- Lid for the rear of a cast right-angle robot joint; a dealer takes it off to reach the electronics.
- Datum: the housing's flat rear face, rearward positive, mm.
- The face's outline must be continued: round, 74 across, in its upper half. Below, the sides lean in by 4 degrees to a bottom edge 37.3 under the axis that rises 2 degrees to each side, with corners of R 18.
- Opening: 58.5 diameter.
- Four M3 threads on a 65.5 circle at 45 degrees, 8 deep.
- Cables inside come to within 4 of the face.
- Room behind: 10. Nothing may stand proud that could catch.
- Loads: knocks and handling. It should look like the matt casting it closes.
- 3000 a year.

The outline is half round and half square, so it can't be turned. Die casting gives it directly, with a skin that matches the housing. At 3000 a year the die has to be spread over several years.

The cap is 3.5 thick. A recess behind the spigot leaves 2.5 in the middle; without it the metal there would be 5.5 thick and slow to freeze. The spigot is 58.1 across and 2 long, which centres the cap with 0.2 a side and stays clear of the cables.

The outside has 3 degrees of draft and is widest 0.3 behind the seam, where the die parts. A small chamfer in front of that hides a slight mismatch with the housing.

The four holes are drilled and countersunk to 6.7, so M3 x 10 heads lie flush. They enter the housing by 6.5. On the round side, about 0.4 mm remains between countersink and edge.

The part in build123d (millimetres):

```python
"""T cap T74. z runs rearward from the face of the joint's output flange, so the housing's rear face, the brief's datum, lies at z = 95; y points up."""

import math
from functools import cache
from types import SimpleNamespace as Sizes
from build123d import *

THREAD = {1.6: Sizes(pitch=0.35, clear=1.8, sink=3.3, head=3, key=1.5, pan=(3.2, 1.3)),  # ISO metric, socket and pan heads
          2: Sizes(pitch=0.4, clear=2.2, sink=4.2, head=3.8, key=1.5, pan=(4, 1.6)),
          2.5: Sizes(pitch=0.45, clear=2.7, sink=4.9, head=4.5, key=2, pan=(5, 2.1)),
          3: Sizes(pitch=0.5, clear=3.4, sink=6, head=5.5, key=2.5, pan=(5.6, 2.4))}
EDGE = 0.3
BEARING = {"6703": Sizes(bore=17, od=23, width=4, ring=2.2, flange=(24.5, 0.8)), "6705": Sizes(bore=25, od=32, width=4, ring=2.2, flange=(34, 1)),
           "6707": Sizes(bore=35, od=44, width=5, ring=2.2), "6805": Sizes(bore=25, od=37, width=7, ring=3.2, flange=(40, 1.5)),
           "6807": Sizes(bore=35, od=47, width=7, ring=3.2, flange=(50, 1.5))}
CLASS = {
    "S": Sizes(bore=12, tube=14, nose=16.5, flats=15.9, bearing="6703", washer=(0.2, 1.6, 2.4, 11), seal=3, seal_od=23, od=40, pcd=36, screw=1.6, stack_screw=14,
               brake=7, disc=30.5, coil=(23.4, 29), spring=(2.6, 0.3), rim=32, hub=15.2, magnets=(24.4, 26.2, 30.2), tracks=(9.4, 11.5, 14), pairs=15, spanner=1.5, board=42,
               plug=(14, 2.6), pad_y=17, pad_x=(2.4, 4.4, 5.9), wire=(1, 0.6), socket=(8, 4.4), socket_r=16, amps=5, peak=2.5),
    "M": Sizes(bore=19, tube=21, nose=24, flats=23.3, bearing="6705", washer=(0.3, 2, 2.6, 20), seal=4, seal_od=32, od=56, pcd=51, screw=2, stack_screw=16,
               brake=8.5, disc=43, coil=(33, 41.5), spring=(2.6, 0.45), rim=46, hub=22.5, magnets=(34.5, 39, 43), tracks=(13.3, 16.2, 20.5), pairs=21, spanner=2, board=57,
               plug=(19.6, 3.6), pad_y=23.8, pad_x=(3.6, 6.4, 8.2), wire=(1.8, 0.8), socket=(13, 5.5), socket_r=22.5, amps=20, peak=18.5),
    "L": Sizes(bore=28, tube=30, nose=34, flats=33, bearing="6707", washer=(0.4, 2.8, 2.7, 27), seal=4, seal_od=45, od=77, pcd=70, screw=2.5, stack_screw=16,
               brake=9.5, disc=62, coil=(45, 57), spring=(3.2, 0.55), rim=64, hub=32, magnets=(47, 55, 61), tracks=(18.5, 22.2, 29), pairs=29, spanner=3, board=77,
               plug=(24.4, 4.2), pad_y=34, pad_x=(5, 8.6, 10.6), wire=(2.2, 0.8), socket=(15, 6), socket_r=31, amps=30, peak=27)}
GEAR = {
    11: Sizes(cls="S", ratio=51, rated=3.5, peak=8.3, spline=41, band=1.5, ring_end=12, brim_end=17, plate_end=18.5, end=54, pcd=36, screw=2,
              holes=[30 * k for k in range(12)], flex=28, cam=(2.6, 6.8), neck=5.5, roller=2.2,
              stator=42, stack=9, turns=2, gap=29, rotor=20, torque=0.15, holds=0.16, bearing="6703"),
    14: Sizes(cls="M", ratio=101, rated=10, peak=45, spline=50, band=3, ring_end=17, brim_end=21, plate_end=24, end=67, pcd=44, screw=3,
              holes=[30 * k for k in range(12)], flex=37, cam=(3, 8.5), neck=10, roller=2.5,
              stator=50, stack=13, turns=3, gap=35, rotor=28, torque=0.39, holds=0.4, bearing="6705"),
    17: Sizes(cls="M", ratio=121, rated=31, peak=66, spline=60, band=4, ring_end=19.5, brim_end=24, plate_end=27.5, end=68, pcd=54, screw=3,
              holes=[18 * k for k in range(20)], flex=43, cam=(3, 9.5), neck=11, roller=3.5,
              stator=60, stack=13, turns=3, gap=43, rotor=33, torque=0.65, holds=0.55, bearing="6705"),
    20: Sizes(cls="M", ratio=121, rated=52, peak=108, spline=70, band=4, ring_end=22.5, brim_end=26.5, plate_end=30, end=69.5, pcd=62, screw=3,
              holes=[90 * k for k in range(4)] + [22.5 * (k + 0.5) for k in range(16)], flex=51, cam=(3, 10.5), neck=11, roller=4.5,
              stator=71, stack=12, turns=3, gap=52, rotor=42, torque=0.92, holds=0.9, bearing="6805"),
    25: Sizes(cls="L", ratio=121, rated=87, peak=214, spline=84, band=3, ring_end=25, brim_end=32.5, plate_end=36, end=81.5, pcd=77, screw=3,
              holes=[15 * k for k in range(24)], flex=63.5, cam=(3, 12), neck=13, roller=5.5,
              stator=85, stack=17, turns=4, gap=63, rotor=51, torque=1.83, holds=1.7, bearing="6807")}
QUARTERS, CORNERS = [0, 90, 180, 270], [45, 135, 225, 315]
MODULE = {
    "52": Sizes(gear=11, at=(-7, -74), heading=-26, roll=33, turn=86, od=52, front=3.5, ring=(8, 2, 16, 47, 7), flange=(41, 4), fixing=(6, 2.2),
                screws=QUARTERS, boss=0, radial=(8, 2.5, 25, 10), groove=None, step=None, seam=38.5, cover=(52, 42.4)),
    "72": Sizes(gear=17, at=(-180, -46), heading=-22.5, roll=1.5, turn=34.5, od=72, front=10.5, ring=(16, 2.5, 20, 67, 13.2), flange=(60, 4.5), fixing=(10, 3.1),
                screws=QUARTERS, boss=43, radial=(16, 3, 33.5, 7), groove=(45.2, 48.7), step=None, seam=52.5, cover=(72, 60)),
    "82": Sizes(gear=20, at=(-122.5, 73.5), heading=-28.5, roll=1, turn=87, od=82, front=10.5, ring=(16, 2.5, 20, 77, 14.5), flange=(70, 4.5), fixing=(10, 3.1),
                screws=QUARTERS, boss=53, radial=None, groove=(44.5, 49), step=None, seam=54, cover=(82, 70)),
    "98": Sizes(gear=25, at=(-60.5, 191), heading=-43, roll=13, turn=79, od=98, front=12, ring=(20, 3, 25, 92, 16.5), flange=(84, 4.5), fixing=(10, 3.1),
                screws=QUARTERS, boss=68, radial=(20, 3, 42.5, 11.5), groove=None, step=51, seam=64.5, cover=(93, 80)),
    "T74": Sizes(gear=14, at=(-23, -1), heading=-145, roll=0, turn=66, od=70, front=4.5, ring=(8, 3, 30, 64, 8.5), flange=(58, 11), fixing=(12, 7),
                 screws=GEAR[14].holes, rim=[a + k for a in QUARTERS for k in (15, 75)], dowel=None, body=58),
    "T84": Sizes(gear=17, at=(64, 153.5), heading=-145.5, roll=0, turn=96.5, od=80, front=3.5, ring=(12, 3, 35, 74, 7), flange=(71, 8.5), fixing=(14, 3.6),
                 screws=[a for a in GEAR[17].holes if a % 90], blank=QUARTERS, rim=[9 + 36 * k for k in range(10)], dowel=-9, body=66),
    "T95": Sizes(gear=20, at=(122.5, -26), heading=-144, roll=0, turn=124, od=90, front=3.5, ring=(12, 3, 35, 84, 7), flange=(81, 9), fixing=(14, 3.6),
                 screws=QUARTERS, rim=[15 + 30 * k for k in range(12)], dowel=0, body=77, pins=[22.5, 202.5])}
TEE = {
    "T74": Sizes(od=74, mouth=10.5, end=95, cap=98.5, branch=(72, 74), centre=58.5, drop=48, collar=69, blend=5, slant=0, shoulder=18, chamber=66, opening=58.5,
                 sunk=[a + k for a in QUARTERS for k in (30, 60)], tapped=QUARTERS),
    "T84": Sizes(od=84, mouth=10.5, end=108, cap=111.5, branch=(83.4, 83.4), centre=52.5, drop=54, collar=83, blend=3, slant=0, shoulder=0, chamber=76, opening=68,
                 sunk=[36 * k for k in range(10)], tapped=[90, 270]),
    "T95": Sizes(od=95, mouth=11, end=117, cap=131.5, branch=(94, 94), centre=58.5, drop=60, collar=94, blend=4.8, slant=6, shoulder=0, chamber=87, opening=75,
                 sunk=[15 + 30 * k for k in range(12)], tapped=QUARTERS)}
COLLAR_HOLE = 6
RIM_HOLE = 4
SOCKET_DEPTH = COLLAR_HOLE + RIM_HOLE  # takes the flange of the joint below
FLANK = 4
KEEL = 2
WINDOW = 20
WINDOW_STEP = 5
LEDGE = 13
CAP_SPIGOT, CAP_WALL, CAP_PLAY, DIE_DRAFT = 2, 2.5, 0.4, 3  # inside a cap; degrees of draft on a die-cast one
CAP_SINK = 6.7
FOOT = 4
PLATE_SPIGOT = (0.9, 2)
LIP = 0.6
WASHER = 1.2
WEB = 3.2
REAR_HUB = 6.2
TURN_GAP = 0.5
REAR = 13.5
BUSH_WALL = 1
PLUG_PLAY = 0.4
for c in CLASS.values():
    front = BEARING[c.bearing]
    c.journal, c.seat, c.width = front.bore, front.od, front.width
    c.shaft_bore, c.hole, c.bush = c.tube + 0.5, c.hub + 0.5, c.hub + 2 * BUSH_WALL
    c.notch = (c.plug[0] + PLUG_PLAY, c.pad_y - (c.plug[1] + PLUG_PLAY) / 2)  # width and floor
    c.middle = round((c.hole + c.rim) / 4, 1)  # radius of the header and of the encoder board's screws
    c.stack_seat = c.stack_screw - c.brake - (WEB - 0.1)
for g in GEAR.values():  # places along the bore that follow from the sizes above
    g.c, g.rear = CLASS[g.cls], BEARING[g.bearing]
    g.back = g.end - REAR  # the brake's back
    g.deck = g.back - g.c.brake  # rear face of the housing's web
    g.rear_bearing, g.hub_at = g.deck - g.rear.width, g.deck - min(g.rear.width, REAR_HUB)
    g.stack_end = g.deck - WEB - TURN_GAP - g.turns
    g.stack_at = g.stack_end - g.stack
    g.plate_back = g.stack_at - g.turns - TURN_GAP
    g.seal_at = min(g.cam[1] + 1, g.plate_back - g.c.width - WASHER - LIP - g.c.seal)
    g.front_bearing = g.seal_at + g.c.seal + LIP + WASHER
    g.pilot, g.spigot = g.flex + 0.8, g.stator + 2 * PLATE_SPIGOT[0]
    g.lead_y = min(max(g.c.pad_y, g.gap / 2 + 2.3), g.stator / 2 - 3.4)  # where the leads leave the winding
for name, m in MODULE.items():
    m.g, m.tee = GEAR[m.gear], TEE.get(name)
    m.c = m.g.c
    m.ring_angles = [360 / m.ring[0] * (k + 0.5 * bool(m.tee)) for k in range(m.ring[0])]
    m.free = [a for a in m.g.holes if a not in m.screws + getattr(m, "blank", [])]  # holes for the screws of the next link
    m.pins, sink = getattr(m, "pins", []), THREAD[m.g.screw].sink
    m.sink_mouth = round(sink * 2 / 3, 1) * (m.flange[0] - m.g.pcd < sink + 1)  # where the counterbores break into the rim
    m.ring_thread = m.ring[4] + m.ring[2] - m.g.plate_end - FOOT * bool(m.tee) + 1
for name, t in TEE.items():
    t.seat = MODULE[name].flange[1] + MODULE[name].g.plate_end + FOOT
    t.cap_pcd = t.od - (12 if t.slant else 8.5)
    t.window = (t.seat + LEDGE + 2, t.centre + MODULE[name].flange[0] / 2 - 4)
    t.ways = [(t.centre - WINDOW / 2, SOCKET_DEPTH + WINDOW_STEP), (t.window[0], t.drop - t.chamber / 2 + 4)]  # front end and depth of the harness's way, in two steps


def polar(radius, angle):
    return radius * math.cos(math.radians(angle)), radius * math.sin(math.radians(angle))


def rearward(pcd, angles, z):
    """Places on a bolt circle of a face that looks to the rear."""
    return [Pos(*polar(pcd / 2, a), z) for a in angles]


def contour(corners):
    """(radius, z) of a turned outline from its corners (diameter, z) or (diameter, z, chamfer)."""
    plain, points = [Vector(p[0] / 2, p[1]) for p in corners], []
    for k, corner in enumerate(corners):
        beside = (plain[k - 1], plain[(k + 1) % len(plain)])
        points += [plain[k] + (p - plain[k]).normalized() * corner[2] for p in beside] if len(corner) > 2 else [plain[k]]
    return [(p.X, p.Y) for p in points]


def section(corners):
    with BuildSketch(Plane.XZ) as sketch:
        with BuildLine():
            Polyline(contour(corners), close=True)
        make_face()
    return sketch.sketch


def rear_outline(t, z):
    """The barrel's section at its rear: round, or square-shouldered below, with draft."""
    r = t.od / 2
    with BuildSketch(Plane.XY.offset(z)) as outline:
        if t.shoulder:
            (x, y), keel, lean, rise = polar(r, -FLANK), -r - EDGE, math.tan(math.radians(FLANK)), math.tan(math.radians(KEEL))
            corner = (x - (y - keel) * lean) / (1 - lean * rise)
            with BuildLine():
                ThreePointArc((x, y), (0, r), (-x, y))
                Polyline((-x, y), (-corner, keel + corner * rise), (0, keel), (corner, keel + corner * rise), (x, y))
            make_face()
            fillet(outline.vertices().group_by(Axis.Y)[1], t.shoulder)
        else:
            Circle(r)
    return outline.sketch


def narrowed(d, length, draft):
    """A diameter after so much length of draft."""
    return d - 2 * length * math.tan(math.radians(draft))


def cap_plate(t):
    """Widest at its parting, behind the chamfer of the seam."""
    parting = t.end + EDGE
    with BuildPart() as plate:
        if t.shoulder:
            extrude(rear_outline(t, parting), amount=t.cap - parting, taper=DIE_DRAFT)
            extrude(-rear_outline(t, parting).face(), amount=EDGE, taper=45)
        else:
            revolve(section([(0, t.end), (t.od - 2 * EDGE, t.end), (t.od, parting), (narrowed(t.od, t.cap - parting, DIE_DRAFT), t.cap), (0, t.cap)]), Axis.Z)
        chamfer(plate.faces().sort_by(Axis.Z)[-1].edges(), EDGE)
    return plate.part


def cap_casting(t):
    """The plate with its spigot and the recess within"""
    spigot, tip, recess = t.opening - CAP_PLAY, t.end - CAP_SPIGOT, t.opening - 2 * CAP_WALL
    with BuildPart() as casting:
        add(cap_plate(t))
        revolve(section([(0, t.end), (spigot, t.end), (narrowed(spigot, CAP_SPIGOT, DIE_DRAFT), tip, EDGE), (0, tip)]), Axis.Z)
        with BuildPart(mode=Mode.SUBTRACT) as room:
            revolve(section([(0, tip), (recess, tip), (narrowed(recess, t.cap - CAP_WALL - tip, 2 * DIE_DRAFT), t.cap - CAP_WALL), (0, t.cap - CAP_WALL)]), Axis.Z)
            fillet(room.edges().filter_by(GeomType.CIRCLE).sort_by(Axis.Z)[-1], 1)
    return casting.part


@cache
def make_t_cap(name):
    """The flat, die-cast cap of a matt housing."""
    t = TEE[name]
    with BuildPart() as cap:
        add(cap_casting(t))
        with Locations(rearward(t.cap_pcd, CORNERS, t.cap)):
            CounterSinkHole(THREAD[3].clear / 2, CAP_SINK / 2, counter_sink_angle=90)
    return cap.part


result = make_t_cap('T74')
```
